- Job: shut the open outer end of a diagonal frame brace on a tracked chassis.
- The brace is a level square tube, 60 x 60 with a 4 mm wall and outer corners of radius 8. Its end is mitred at 45 degrees in plan, so the opening stands upright and faces straight outward.
- The brace lies on a frame rail. The tube's end stops 4 mm short of the rail's outer face, and nothing may project past that face.
- It is welded on last, when the tube's other end is already closed.
- No load. Mud, rain and hosing; painted together with the frame.
- Two per chassis, 600 a year.

The 4 mm between the tube's end and the rail's face sets the thickness: a 4 mm plate comes out flush. S235 welds easily and the laser cuts it without a tool.

At 45 degrees the 60 mm tube shows an end 60 / cos 45 = 85 mm long. I make the plate 82 x 60, which leaves about 1.4 mm of the tube's end bare at each short side for the weld. The corners have a radius of 6, near the tube's own 8.

Because this weld closes the tube, trapped air would blow through it. A 6 mm hole lets it out. It sits 8 mm above the lower edge, just clear of the 4 mm tube floor, so it also drains water that gets in.

CAD program (CadQuery, mm):

```python
"""Brace cap."""

from math import cos, radians
import cadquery as cq

BRACE = (60, 60, 4)
CAP, VENT = 4, 6
BRACE_ANGLE = 45

length = round(BRACE[0] / cos(radians(BRACE_ANGLE))) - 3

result = (
    cq.Workplane("XY")
    .box(length, BRACE[1], CAP, centered=(True, True, False))
    .edges("|Z")
    .fillet(6)
    .faces(">Z")
    .workplane(origin=(0, 0, CAP))
    .pushPoints([(0, 8 - BRACE[1] / 2)])
    .hole(VENT)
)
```
